- Shell of a wrist-driven right hand: holds the remaining palm and five digits.
- Datum: middle of the wrist axis; x toward the little finger, y to the fingertips, z out of the back.
- Cuff lugs, radius 5.6, outer faces at x ±25.7; 6 mm pivot posts enter from inside, M2.5 screws from outside.
- Finger pins at (−27.3, 86.7, 2.5), (−7.8, 92, 3.7), (11.7, 84.3, 4.3), (31.2, 74.3, 2.8); thumb pin at (−51, 34.5, −3), thumb turned 100.5°, dropped 6°, its pin rolled 32°. Each has a 12.4 × 9.6 stem ending 15 behind its pin, screwed from below.
- Cover plate on z −8, four M3 inserts.
- Five 2 mm cord tubes, stem to wrist, bends R12 or more, leaving 11 to 17 above the axis.
- Badge ring, 23.2 across, on the back.
- Remaining palm: 44 broad, 50 long.
- Loads: 95 N on the plate, 320 N in one cord.
- 100 a year, individually scaled.

Five curved tunnels inside a free-form wall settle the process: sintered PA12, with the open side down. It needs no supports and no tool, and each copy can be scaled.

The socket widens from 48 to 61.5 mm and reaches 57 mm forward of the wrist axis, which leaves room for a lining. Its roof starts 12 mm forward of the axis in the middle, where the wrist's edge is arched. The tunnels run in the wall round it, 2.4 mm across for the 2 mm tubes. Packed powder would not leave such long bends, so 4 mm windows open each one toward the inside. At the wrist each tunnel flares, so that the tube's end can be belled.

At each pivot, lug and dome are one solid with the wall, and the post's seat runs 7.6 mm deep through them. A lug alone would give it 2.5 mm. A 0.5 mm seam parts dome and skin.

Stem sockets have 0.3 mm of play across and above, because the screw pulls the stem onto the floor. In front of each is the room in which a digit swings. The space between socket and knuckles is hollowed to save mass.

The model, in build123d:

```python
"""Palm."""

import functools
import math
from build123d import *

FINGER_X, FINGER_PITCH = -27.3, 19.5
KNUCKLES = {"index": (86.7, 2.5), "middle": (92, 3.7), "ring": (84.3, 4.3), "little": (74.3, 2.8)}  # y, z
THUMB_AT = (-51, 34.5, -3)
THUMB_SPREAD, THUMB_DROP, THUMB_ROLL = 100.5, 6, -14
THUMB_SKEW = 46  # the pin in the thumb's ball is rolled against its skin, so that the thumb swings round the wrist side of a bottle, opposite the fingers
GAP = 0.35
CORD_WAY_D = 1.8
LIP = (7.4, -0.5)
LEAD_IN = 0.3
FIRST_COVER = (-4.6, 1.6, 35, 6.6)
BALL_R = 7.4
STEM_W, STEM_LOW, STEM_TOP, STEM_ROOT, STEM_END, STEM_R = 12.4, -4.4, 5.2, -2.6, -15, 3
STEM_PLAY = 0.3  # across and above; its screw draws the stem onto the socket's floor
STEM_SCREW_X, STEM_SCREW_Y, STEM_SCREW_SEAT = 3.2, -12.4, -6.2
PALM_BASE = -8  # the flat underside
PALM_NET = [
    [(-28, -7, -12), (-27, -7, 2), (-25, -7, 14), (-14, -7, 21), (0, -7, 22), (14, -7, 20), (25, -7, 14), (28, -7, 3), (28, -7, -12)],
    [(-32, 6, -12), (-31, 7, 2), (-27, 7, 14), (-15, 7, 22), (0, 7, 23), (15, 7, 21), (31, 6, 16), (33, 7, 4), (31, 8, -12)],
    [(-45, 17, -12), (-40, 18, -1), (-32, 18, 13), (-17, 18, 21), (0, 18, 23), (17, 18, 22), (33, 18, 17), (38, 18, 3), (37, 18, -12)],
    [(-48, 30, -12), (-67, 25, 2), (-38, 29, 13), (-19, 29, 22), (0, 29, 23), (19, 29, 22), (36, 29, 17), (42, 29, 3), (39, 29, -12)],
    [(-62, 45, -12), (-57, 44, 0), (-40, 43, 13), (-21, 43, 21), (0, 43, 23), (19, 43, 21), (35, 43, 16), (41, 43, 2), (39, 43, -12)],
    [(-40, 53, -12), (-42, 53, 0), (-36, 54, 13), (-21, 54, 21), (0, 54, 22), (19, 54, 19), (36, 54, 16), (42, 54, 3), (39, 54, -12)],
    [(-40, 69, -12), (-43, 70, 0), (-37, 70, 12), (-22, 69, 18), (-3, 69, 20), (17, 65, 17), (37, 62, 13), (42, 63, 3), (40, 62, -12)],
    [(-41, 82, -12), (-43, 83, 0), (-36, 81, 10), (-23, 81, 13), (-9, 87, 16), (13, 78, 15), (35, 71, 14), (43, 73, 5), (40, 71, -12)],
    [(-38, 88, -12), (-40, 90, -1), (-33, 90, 6), (-22, 86, 7), (-9, 96, 8), (12, 85, 7), (32, 77, 8), (40, 78, 1), (38, 76, -12)],
    [(-36, 89, -12), (-33, 89, -12), (-29, 89, -12), (-21, 86, -12), (-7, 90, -12), (14, 82, -12), (28, 75, -12), (32, 75, -12), (35, 75, -12)],
]
PALM_RELIEF = [((-9, 74), (-9, 24), 0.5, 5), ((0, 60), (-2, 22), -0.8, 5), ((11, 70), (7, 24), 0.6, 4), ((19, 54), (13, 20), -0.8, 4),
               ((27, 62), (21, 24), 0.6, 3.5), ((-38, 76), (-37, 56), -0.7, 2.5), ((-39, 52), (-44.5, 42), -0.9, 2.2),
               ((-45, 38), (-42, 28), -0.7, 2.2), ((22, 74), (30, 71), -2.2, 5), ((-22, 3), (-9, 11), 0.6, 3)]
WRIST_ARCH = [(-34, -7), (-26, -1.5), (-19.5, 3.3), (-12, 8.6), (0, 12), (10, 10.8), (20, 6.2), (27.3, 0), (34, -7)]
SOCKET_ROWS = [(-8, -23, 25, 17, 2.2), (5, -23.5, 25.5, 17.6, 2.2), (18, -26.8, 28.8, 18.7, 2.3), (31, -28.5, 31.4, 18.8, 2.4),
               (43, -29.5, 32, 18, 2.4), (52, -29.3, 29, 15, 2.3), (57, -26, 19, 8.8, 2.1)]
ROOM, ROOM_ROOF = [(-38, 60), (21, 60), (21, 67.4), (3.4, 67.4), (3.4, 75), (-19, 75), (-19, 69.8), (-38, 69.8)], 3.8
WALL_POCKET_AT, WALL_POCKET = (35.9, 40), (16, 4, 10)  # length, width, depth
KNUCKLE_BAY_W, THUMB_BAY_W, KNUCKLE_BAY_Y = 16.6, 17.6, -9.3  # the room in which a first segment swings
THUMB_RECESS, THUMB_RECESS_LEAN, THUMB_RECESS_TURN = (7.6, 11.5, 11), 33, 20  # a cone: both radii and its length
THENAR_WALL, THENAR_Y = 2.6, -13  # a mound under the low corner of the thumb's stem
TUBE_D = 2
FLARE_D = 3
FLARE_LEN = 1
BELL_ANGLE = 18
TUNNEL_D, TUNNEL_BEND, TUNNEL_WALL, BELL_PLAY = 2.4, 12, 1.2, 0.1
THUMB_FLARE_BACK = 1.3  # the thumb's tube meets its stem at a slant, and so starts further back
TUNNELS = {"thumb": (6.9, [(-28.4, 26.6, 9.2), (-21.8, 10.5, 14.5), (-21.6, 1.7, 12.1)]),
           "index": (3.3, [(-28, 42.9, 12.2), (-18.9, 10.6, 16.4), (-18.1, 4.4, 14.7)]),
           "middle": (5.1, [(-16, 50.7, 17.1), (-16.9, 36.7, 18.5), (-15.3, 12.3, 17.9), (-14.8, 6.8, 16.7)]),
           "ring": (7.9, [(18.5, 53.6, 15.9), (23.2, 36.9, 17.6), (23.3, 9.4, 14.6), (22.5, 4.3, 14.1)]),
           "little": (2.8, [(33.4, 40, 7.2), (27, 7.9, 12.6), (24.9, 2.3, 11.8)])}
CLEAN_OUT_D = 4
CLEAN_OUTS = {"thumb": (18, 29), "index": (25, 37, 50, 64), "middle": (18, 30, 44, 65), "ring": (18, 30, 45, 63), "little": (21, 33, 46)}
BADGE_AT, BADGE_LEAN = (-20.8, 62, 18.3), (-10, -15)
BADGE_R = 11.6
BADGE_SUNK = 1.9
BADGE_PLAY = 0.2
BADGE_OPENINGS = [(-3, 6.6, 6.6), (6.3, 6.5, 9.5)]  # offset, half width, half length
PLATE_SCREWS = [(-34.5, 26), (-35.2, 55.5), (35.3, 54), (35.2, 27)]
INSERT_D, INSERT_LEN = 4, 4
CUFF_LUG_R = 5.6
PALM_LUG_X, PALM_LUG_R, PALM_LUG_ROOT = (26, 28.5), 6.4, 9
COLLAR_R, COLLAR_T = 7, 0.8
DOME_R, DOME_TOP, DOME_EDGE, DOME_FOOT, DOME_HOLE_D = 7.5, 36.3, 4.8, 0.6, 5
SEAM_W, SEAM_Y, SEAM_SLANT = 0.5, 2, 30  # the seam's floor follows the skin
POST_X = (22.6, 33.6)
POST_TIGHT = 5.96
DOME_SEAT = POST_X[1] + 1.1
SCREW_HOLE_D = 2.9
FAR = 60  # reach of a cut that runs right through
THUMB_SKIN = Pos(THUMB_AT) * Rot(Z=THUMB_SPREAD) * Rot(X=-THUMB_DROP) * Rot(Y=THUMB_ROLL)
ROOTS = {"thumb": THUMB_SKIN * Rot(Y=THUMB_SKEW)}
ROOTS |= {name: Pos(FINGER_X + k * FINGER_PITCH, y, z) for k, (name, (y, z)) in enumerate(KNUCKLES.items())}
BADGE = Pos(BADGE_AT) * Rot(*BADGE_LEAN, 0)
UP, DOWN = (Align.CENTER, Align.CENTER, Align.MIN), (Align.CENTER, Align.CENTER, Align.MAX)


def polar(r, angle):
    return r * math.cos(math.radians(angle)), r * math.sin(math.radians(angle))


def side_view(points, r=0, at=Pos()):
    """A sketch across a pin: a polygon and the eye of radius r."""
    with BuildSketch(Plane(at * Plane.YZ.location)) as view:
        with BuildLine():
            Polyline(points, close=True)
        make_face()
        if r:
            Circle(r)
    return view.sketch


def oval(y, left, right, low, mid, top, full):
    """A closed section across y; full shapes its upper half."""
    points = []
    for angle in range(-90, 270, 20):
        c, s = polar(1, angle)
        power = 2 / full if s > 0 else 1
        reach = (abs(c) ** (2 / power) + abs(s) ** (2 / power)) ** (-power / 2)
        points.append(((left + right) / 2 + (right - left) / 2 * c * reach, y, mid + (top - mid if s > 0 else mid - low) * s * reach))
    return Wire([Edge.make_spline(points, periodic=True, parameters=list(range(len(points) + 1)))])


def cover_plan(cover, grow=0):
    """The pointed cover seen from above."""
    y, r, angle, _ = cover
    apex = y + r - (r + grow) / math.sin(math.radians(angle))
    with BuildSketch() as plan:
        spread = FAR * math.tan(math.radians(angle))
        Polygon((0, apex), (spread, apex + FAR), (-spread, apex + FAR), align=None)
        fillet(plan.vertices().sort_by(Axis.Y)[0], r + grow)
    return plan.sketch


def bore(a, b, d):
    a, b = Vector(a), Vector(b)
    return Solid.make_cylinder(d / 2, (b - a).length, Plane(a, z_dir=b - a))


def bent_line(points, radius):
    with BuildLine() as path:
        FilletPolyline(points, radius=radius)
    return path.wire()


def tunnel(path, d):
    with BuildPart() as way:
        with BuildSketch(Plane(path @ 0, z_dir=path % 0)):
            Circle(d / 2)
        sweep(path=path)
    return way.part


def over(lip, way, at=Pos(), d=CORD_WAY_D):
    """The middle of a way or cord of that size on a lip's crest."""
    return (at * Pos(0, way * lip[0], lip[1] + d / 2)).position


def bell(d, radius, angle, at, beyond=0):
    """A way of diameter d that widens along an arc of that radius to its mouth at a plane, and runs on so far beyond it."""
    across, length = polar(radius, angle)
    mouth = d / 2 + radius - across
    with BuildPart() as way:
        with BuildSketch(Plane.XZ):
            with BuildLine():
                RadiusArc((d / 2, -length), (mouth, 0), radius)
                Polyline((mouth, 0), *([(mouth, beyond)] if beyond else []), (0, beyond), (0, -length), (d / 2, -length))
            make_face()
        revolve(axis=Axis.Z)
    return way.part.moved(at.location)


def stem_way(name, past=0):
    """The cord's way from the lip in a ball to the end of its stem, and so far past that. The thumb's bends toward the wrist."""
    run = -STEM_END - LIP[0]
    if name != "thumb":
        return Edge.make_line(over(LIP, -1), over(LIP, -1) - (0, run + past, 0))
    across, back = polar(TUNNEL_BEND, math.degrees(math.asin(run / TUNNEL_BEND) + past / TUNNEL_BEND))
    return Edge.make_tangent_arc(over(LIP, -1), (0, -1, 0), over(LIP, -1) + (across - TUNNEL_BEND, -back, 0))


def blend(points, t):
    """The cubic B-spline on these control points, at t from 0 to 1."""
    p = [points[0] * 2 - points[1], *points, points[-1] * 2 - points[-2]]
    t *= len(points) - 1
    i = min(int(t), len(points) - 2)
    s = t - i
    return (p[i] * (1 - s) ** 3 + p[i + 1] * (3 * s**3 - 6 * s * s + 4) + p[i + 2] * (3 * s * (1 + s - s * s) + 1) + p[i + 3] * s**3) / 6


def relief(p):
    height = 0
    for a, b, rise, half in PALM_RELIEF:
        run, off = Vector(b) - Vector(a), Vector(p.X, p.Y) - Vector(a)
        along = min(max(off.dot(run) / run.dot(run), 0), 1)
        height += rise * math.exp(-((off - run * along).length / half) ** 2)
    return Vector(0, 0, height)


@functools.cache
def palm_skin(steps=48):
    ribs = [[blend([Vector(p) for p in rib], j / steps) for rib in PALM_NET] for j in range(steps + 1)]
    grid = [[blend(line, i / steps) for i in range(steps + 1)] for line in ribs]
    return Face.make_surface_from_array_of_points([[p + relief(p) for p in line] for line in grid], tol=0.04, min_deg=3)


@functools.cache
def palm_socket(inset=0):
    return Solid.make_loft([oval(y, left + inset, right - inset, -FAR, -1, roof - inset, full) for y, left, right, roof, full in SOCKET_ROWS])


def knuckle_bay(width, skew=0):
    """The room for one ball, its stem and screw, and the swing of its first segment, whose cover is rolled back by skew."""
    with BuildPart() as bay:
        Sphere(BALL_R + GAP + 0.1, rotation=(0, 0, 90))
        top = 1 if skew else FAR / 2  # the thumb's recess is round
        swing = [(0, 0), (KNUCKLE_BAY_Y, KNUCKLE_BAY_Y), (KNUCKLE_BAY_Y, -FAR / 2), (FAR / 2, -FAR / 2), (FAR / 2, top), (0, top)]
        extrude(side_view(swing), amount=width / 2, both=True)
        if skew:
            add(bore((0, 0, 0), (0, FAR / 2, 0), width + GAP))
        with BuildSketch(Plane(Rot(Y=-skew)).offset(2)):
            add(cover_plan(FIRST_COVER, 0.6))
            Rectangle(KNUCKLE_BAY_W - 1, FAR / 2, mode=Mode.INTERSECT)
        extrude(amount=FAR / 3)
        with BuildSketch(Plane.XZ.offset(-1)):
            with Locations((0, (STEM_LOW + STEM_TOP + STEM_PLAY) / 2)):
                RectangleRounded(STEM_W + STEM_PLAY, STEM_TOP - STEM_LOW + STEM_PLAY, STEM_R)
        extrude(amount=1 - STEM_END)
        with Locations((STEM_SCREW_X, STEM_SCREW_Y, STEM_SCREW_SEAT)):
            Cylinder(2.3, FAR / 3, align=DOWN)
            Cylinder(1.2, -STEM_SCREW_SEAT, align=UP)
    return bay.part


def palm_cord_path(name, before=0, past=0):
    """A tube's middle line from the end of its stem to the palm's rear face, made so much longer at each end."""
    way = stem_way(name).moved(ROOTS[name])
    lead, (*corners, end) = TUNNELS[name]
    start = way @ 1 + (way % 1) * ((THUMB_FLARE_BACK if name == "thumb" else 0) - before)
    return bent_line([start, way @ 1 + (way % 1) * lead, *corners, Vector(end) + (Vector(end) - corners[-1]).normalized() * past], TUNNEL_BEND)


def end_plane(path, t):
    return Plane(path @ t, z_dir=path % t)


def flare(name, grow=0):
    """The cone at the stem's end of a tube."""
    return Solid.make_cone((FLARE_D + grow) / 2, (TUBE_D + grow) / 2, FLARE_LEN, end_plane(palm_cord_path(name), 0))


def tube_room(name):
    """A tube's tunnel, with the seats of its flare and its bell."""
    path, play = palm_cord_path(name), TUNNEL_D - TUBE_D
    return [tunnel(path, TUNNEL_D), flare(name, play), bore(path @ 0, path @ 0 - (path % 0) * 3, FLARE_D + play),
            bell(TUBE_D + BELL_PLAY, TUNNEL_BEND, BELL_ANGLE, end_plane(path, 1), 2)]


def clean_outs(name):
    """A tunnel's windows: into the socket, or down into the room in front of it."""
    path = palm_cord_path(name)
    stations = path.positions([k / 100 for k in range(101)])
    places = [min(stations, key=lambda p: abs(p.Y - y)) for y in CLEAN_OUTS[name]]
    ways = [Vector(0, 0, -1) if p.Y > ROOM[0][1] else Vector(-p.X / 2, 0, -p.Z).normalized() for p in places]
    return [bore(p + way * 0.3, p + way * 9, CLEAN_OUT_D) for p, way in zip(places, ways)]


def palm_room():
    with BuildPart() as room:
        with BuildSketch(Plane.XY.offset(PALM_BASE)) as plan:
            Polygon(ROOM, align=None)
            fillet(plan.vertices(), 1)
        extrude(amount=FAR / 2)
        split(bisect_by=palm_skin().moved(Pos(0, 0, -ROOM_ROOF)), keep=Keep.BOTTOM)
        add([tunnel(palm_cord_path(name), TUNNEL_D + 2 * TUNNEL_WALL) for name in ("index", "middle", "ring")], mode=Mode.SUBTRACT)
    return room.part


def pivot_dome():
    """The far side's collar and dome."""
    foot = PALM_LUG_X[1]
    with BuildPart() as dome:
        add(bore((foot, 0, 0), (DOME_TOP, 0, 0), 2 * DOME_R))
        fillet(dome.edges().filter_by(GeomType.CIRCLE).sort_by(Axis.X)[-1], DOME_EDGE)
        chamfer(dome.edges().filter_by(GeomType.CIRCLE).sort_by(Axis.X)[0], DOME_FOOT)
        add(bore((foot - COLLAR_T, 0, 0), (foot + DOME_FOOT, 0, 0), 2 * COLLAR_R))
    return dome.part


def dome_seam():
    foot = PALM_LUG_X[1]
    with BuildPart() as seam:
        add(bore((foot, 0, 0), (FAR, 0, 0), 2 * (DOME_R + SEAM_W)))
        split(bisect_by=Plane((foot, SEAM_Y, 0), z_dir=polar(1, -SEAM_SLANT)))
    return seam.part


def post_seat():
    """The post's hole with its lead-in, and the sunk hole for its screw."""
    mouth, floor = PALM_LUG_X[0], POST_X[1]
    with BuildPart() as seat:
        with BuildSketch():
            r = POST_TIGHT / 2
            Polygon((mouth - 1, 0), (FAR, 0), (FAR, DOME_HOLE_D / 2), (DOME_SEAT, DOME_HOLE_D / 2), (DOME_SEAT, SCREW_HOLE_D / 2), (floor, SCREW_HOLE_D / 2),
                    (floor, r), (mouth + LEAD_IN, r), (mouth, r + LEAD_IN), (mouth - 1, r + LEAD_IN), align=None)
        revolve(axis=Axis.X)
    return seat.part


def badge_outline(grow=0):
    with BuildSketch() as ring:
        Circle(BADGE_R + grow)
        for shift, half_w, half_len in BADGE_OPENINGS:
            with Locations((0, shift)):
                Ellipse(half_w - grow, half_len - grow, mode=Mode.SUBTRACT)
        fillet(ring.vertices().group_by(Axis.Y)[-1], 0.4 + grow)
    return ring.sketch


lug_in, lug_out = PALM_LUG_X
with BuildPart() as palm:
    with Locations((-10, -5, PALM_BASE)):
        Box(140, 110, 50, align=(Align.CENTER, Align.MIN, Align.MIN))
    split(bisect_by=palm_skin(), keep=Keep.BOTTOM)
    with BuildSketch():
        with BuildLine():
            Spline(WRIST_ARCH)
            Line(WRIST_ARCH[0], WRIST_ARCH[-1])
        make_face()
    extrude(amount=FAR, both=True, mode=Mode.SUBTRACT)
    corner = ROOTS["thumb"] * Pos(STEM_W / 2 - STEM_R, THENAR_Y, STEM_LOW + STEM_R) * Rot(X=-90)
    with Locations(corner):
        Cylinder(STEM_R + THENAR_WALL, STEM_ROOT - THENAR_Y, align=UP)
        Sphere(STEM_R + THENAR_WALL, -90, 0, align=DOWN)
    add([palm_socket(), palm_room()], mode=Mode.SUBTRACT)
    with BuildSketch(Plane.XY.offset(PALM_BASE)):
        with Locations(WALL_POCKET_AT):
            SlotOverall(*WALL_POCKET[:2], rotation=90)
    extrude(amount=WALL_POCKET[2], mode=Mode.SUBTRACT)
    # wrist lugs with their collars and domes, each beside a recess for the cuff's lug
    under = [(PALM_LUG_ROOT, PALM_BASE), (0, -PALM_LUG_R)]
    extrude(side_view([(0, DOME_R), (-FAR, DOME_R), (-FAR, -FAR), (PALM_LUG_ROOT, -FAR), *under]), amount=FAR, both=True, mode=Mode.SUBTRACT)
    extrude(side_view([(0, 0), (-1, CUFF_LUG_R + 0.4), (-1, -FAR), (CUFF_LUG_R + 0.4, -FAR), (CUFF_LUG_R + 0.4, 0)], CUFF_LUG_R + 0.6), amount=lug_in, both=True, mode=Mode.SUBTRACT)
    for side in (1, -1):
        lug = [*under[::-1], (PALM_LUG_ROOT, COLLAR_R), (0, PALM_LUG_R - 0.3)]
        extrude(side_view(lug, PALM_LUG_R, Pos(side * (lug_in + lug_out) / 2, 0, 0)), amount=(lug_out - lug_in) / 2, both=True)
    for shape, mode in ((dome_seam(), Mode.SUBTRACT), (pivot_dome(), Mode.ADD), (post_seat(), Mode.SUBTRACT)):
        add([shape, shape.mirror(Plane.YZ)], mode=mode)
    # holes for the inserts of the palm plate, in the walls
    with Locations([(x, y, PALM_BASE) for x, y in PLATE_SCREWS]):
        Cylinder(INSERT_D / 2, INSERT_LEN + 1.5, align=UP, mode=Mode.SUBTRACT)
    bay = knuckle_bay(KNUCKLE_BAY_W)
    add([bay.moved(ROOTS[name]) for name in KNUCKLES] + [knuckle_bay(THUMB_BAY_W, THUMB_SKEW).moved(ROOTS["thumb"])], mode=Mode.SUBTRACT)
    with Locations(THUMB_SKIN * Rot(Z=-THUMB_RECESS_TURN) * Rot(X=-THUMB_RECESS_LEAN) * Pos(0.5, 0, -0.5)):
        Cone(*THUMB_RECESS, align=UP, mode=Mode.SUBTRACT)
    for name in ROOTS:
        add([*tube_room(name), *clean_outs(name)], mode=Mode.SUBTRACT)
    extrude(BADGE * Pos(0, 0, -BADGE_SUNK) * badge_outline(BADGE_PLAY), amount=10, mode=Mode.SUBTRACT)

result = palm.part
```
